Two small wheels carry the rear of a toy robot on hard floors. Please design one; both sides use the same piece, so 200,000 a year.

The axle turns with the wheels. It is 2.0 mm steel, 87.5 mm long, knurled to 2.08 mm over the last 4 mm at each end. Its centre is 9 mm above the floor. It runs through the tail's two side walls, whose outer faces are 76.9 mm apart at that height. The wheels must keep the axle from wandering more than about 1 mm, without pinching the walls.

Each carries about 1 N, turns at some 200 rpm, and skids sideways when the robot swings round. It may stand out 8 mm from the wall. Children can touch it, so no sharp edges and no axle end showing.

The axle's height fixes the diameter at 18 mm. Skidding sideways is part of the job, so a hard, smooth tread is right: plain black ABS, with no tyre. At 1 N it hardly wears.

The bore is blind, 4.9 mm deep, and the axle bottoms in it. That covers the axle's end and sets the gap between the wheels without a gauge: 87.5 − 2 × 4.9 = 77.7 mm, or 0.8 mm of end play over the walls. The bore is 1.97 mm, only slightly tight on the plain axle, because ABS cracks if it is stretched much; the knurl does the gripping.

The hub stands 0.6 mm proud of the tread on the inner side, so only the small hub can rub on the wall. Tread and web are 1.5 mm thick round a hollow, open inward, and the outer edge is rounded by 1.5 mm. The wheel is 6 mm wide and leaves a plain two-part mould.

CAD program (CadQuery, mm):

```python
"""Tail wheel."""

import cadquery as cq

WALL = 1.5
TAIL_WHEEL_D = 18
TAIL_WHEEL_W = 6
SHAFT_D = 2
WHEEL_GRIP = 0.03

TAIL_WHEEL_BORE_L = TAIL_WHEEL_W - 1.1  # the axle bottoms in it, which sets the end play


def rim(radius):
    """Picks the circular edges of a radius."""
    return lambda e: e.geomType() == "CIRCLE" and abs(e.radius() - radius) < 1e-3


r, w, bore = TAIL_WHEEL_D / 2, TAIL_WHEEL_W, (SHAFT_D - WHEEL_GRIP) / 2
wheel = (
    cq.Workplane("XY")
    .polyline([
        (w, 0), (w, r - 0.1), (0.6, r), (0.6, r - WALL), (w - WALL, r - WALL - 0.1), (w - WALL, 2.5), (0, 2.4),
        (0, bore + 0.3), (0.3, bore), (TAIL_WHEEL_BORE_L, bore), (TAIL_WHEEL_BORE_L, 0),
    ])
    .close()
    .revolve(360, (0, 0, 0), (1, 0, 0))
)
wheel = wheel.edges().filter(rim(r - 0.1)).fillet(1.5)
wheel = wheel.edges().filter(rim(r - WALL - 0.1)).fillet(0.6)
wheel = wheel.edges().filter(rim(2.5)).fillet(0.5)

result = wheel
```
